Two of these go in each processor cooler, 100,000 a year. The part moves 20 l/s against 13 Pa at 2,300 rpm, in air up to 55 °C, and must be UL 94 V-0.

Distances run along the axis from the back of the motor seat. The duct's bore is never under 116.6 mm, and the struts end at 5 mm. The nose must stay below 27 mm.

A 3 mm steel shaft with a 4 mm head reaches from 1 to 23 mm and turns with the part. A steel cup, 33.3 mm across, lies inside from 7.7 to 22.7 mm; its closed end faces the nose and has a 7.4 mm hole to centre it. A 4 mm spring round the shaft pushes toward the nose with 3 N and needs a face at 18.7 mm.

PBT-GF30 V0 stays stiff in warm air and can be moulded directly round the shaft, whose head then cannot pull through.

Five blades each cover 52° of the 72° available. The 20° gaps let the two mould halves part along the blades without slides. The blades are 1.8 mm thick along the axis, rise 14 mm and sweep forward by 32° at the tip. A tip radius of 57.2 mm leaves at least 1.1 mm to the duct.

The hub is about 38 mm across, with a wall of 1.5 to 2.4 mm round the steel cup and its pocket drafted toward the open end. A central boss, tapering from 7.4 to 7.2 mm, centres the cup's hole. The boss ends at 18.7 mm, where it seats the spring and gives the shaft 4.3 mm of grip. The nose ends at 24.5 mm.

The model, in CadQuery:

```python
"""Impeller."""

from math import cos, radians, sin, tan
import cadquery as cq

TUBE_FROM = 2.5
YOKE_T = 0.61
YOKE_ID = 32.06
YOKE_HOLE = 7.4
HUB_R, HUB_FROM, NOSE, NOSE_T, HUB_BOSS_R, HUB_BOSS_AT = 19, 6, 24.5, 1.8, 3.6, 18.7
BLADES, TIP_R, BLADE_T, BLADE_SPAN, BLADE_SWEEP, BLADE_RISE, CAMBER = 5, 57.2, 1.8, 52, 32, 14, 0.3
SHAFT_D, SHAFT_FROM, SHAFT_L, SHAFT_HEAD, CLIP_GROOVE, CLIP_T = 2.99, 1, 22, (4, 1.2), 1.9, 0.5  # slides in the bearings
TAPER = tan(radians(1))


def polar(r, angle, z=0):
    return cq.Vector(r * cos(radians(angle)), r * sin(radians(angle)), z)


def turned(profile):
    """A solid of revolution about z, from (r, z) corners."""
    return cq.Workplane("XZ").polyline(profile).close().revolve(360, (0, 0, 0), (0, 1, 0))


def cone(r, z0, z1, lean):
    """Radius r at z0, growing by lean for each mm up to z1."""
    return turned([(0, z0), (r, z0), (r + lean * (z1 - z0), z1), (0, z1)])


def shaft_profile():
    r, head_r, neck, groove = SHAFT_D / 2, SHAFT_HEAD[0] / 2, SHAFT_L - SHAFT_HEAD[1], TUBE_FROM - CLIP_T - SHAFT_FROM
    tip = [(0, 0), (r - 0.3, 0), (r, 0.3)]
    seat = [(r, groove), (CLIP_GROOVE / 2, groove), (CLIP_GROOVE / 2, groove + CLIP_T + 0.05), (r, groove + CLIP_T + 0.05)]
    return tip + seat + [(r, neck), (head_r, neck + 0.5), (head_r, SHAFT_L - 0.25), (head_r - 0.25, SHAFT_L), (0, SHAFT_L)]


def make_shaft():
    return turned(shaft_profile())


def blade_point(r, s):
    """The blade's middle surface, from trailing edge (s = 0) to leading edge (s = 1), swept forward at the tip."""
    swept = BLADE_SWEEP * (max(r - HUB_R, 0) / (TIP_R - HUB_R)) ** 1.5
    return polar(r, swept + BLADE_SPAN * s, HUB_FROM + 1.7 + BLADE_RISE * s * (1 + CAMBER - CAMBER * s))


def blade_sheet():
    """That surface, run on past the blade's edges: the mould parts along it."""
    return cq.Face.makeSplineApprox([[blade_point(r, s / 20) for s in range(-1, 22, 2)] for r in range(15, 71, 5)], tol=0.005)


def behind_blade():
    """The room between a blade and the hub's open end, which the core of the mould fills."""
    return cq.Workplane(obj=cq.Solid.extrudeLinear(blade_sheet(), polar(1, BLADE_SPAN + 120, -20)))


def around(part):
    """A copy of the part for each blade."""
    return cq.Workplane("XY").polarArray(0, 0, 360, BLADES).eachpoint(part.val())


def make_impeller():
    flat = lambda r, s: blade_point(r, s).toTuple()[:2]
    trailing, leading = [[flat(17.5 + (TIP_R - 17.5) * k / 5, s) for k in range(6)] for s in (0, 1)]
    plan = (
        cq.Workplane("XY")
        .spline(trailing)
        .threePointArc(flat(TIP_R, 0.5), leading[-1])
        .spline(leading[::-1])
        .threePointArc(flat(17.5, 0.5), trailing[0])
        .close()
        .extrude(NOSE)
        .edges(cq.selectors.NearestToPointSelector((*trailing[-1], NOSE / 2)))
        .fillet(8)
        .edges(cq.selectors.NearestToPointSelector((*leading[-1], NOSE / 2)))
        .fillet(2)
    )
    sheet = blade_sheet().moved(cq.Location(cq.Vector(0, 0, -BLADE_T / 2)))
    blade = cq.Workplane(obj=cq.Solid.extrudeLinear(sheet, cq.Vector(0, 0, BLADE_T))).intersect(plan)
    relief = behind_blade().cut(cone(HUB_R - 0.7, 0, NOSE, 1.2 * TAPER))  # the hub's draft turns round behind each blade
    r, floor = YOKE_ID / 2 + YOKE_T + 0.04, NOSE - NOSE_T
    hub = cone(HUB_R + 0.3, HUB_FROM, NOSE, -TAPER).faces(">Z").edges().fillet(1.5)
    inside = turned([(0, HUB_FROM), (r + 0.26, HUB_FROM), (r - 0.03, floor), (YOKE_HOLE / 2, floor), (HUB_BOSS_R, HUB_BOSS_AT), (0, HUB_BOSS_AT)])
    shaft = make_shaft().translate((0, 0, SHAFT_FROM))
    return (
        hub.cut(around(relief))
        .union(around(blade))
        .cut(inside)
        .cut(shaft)
        .translate((0, 0, -NOSE))  # origin on the nose
    )


result = make_impeller()
```
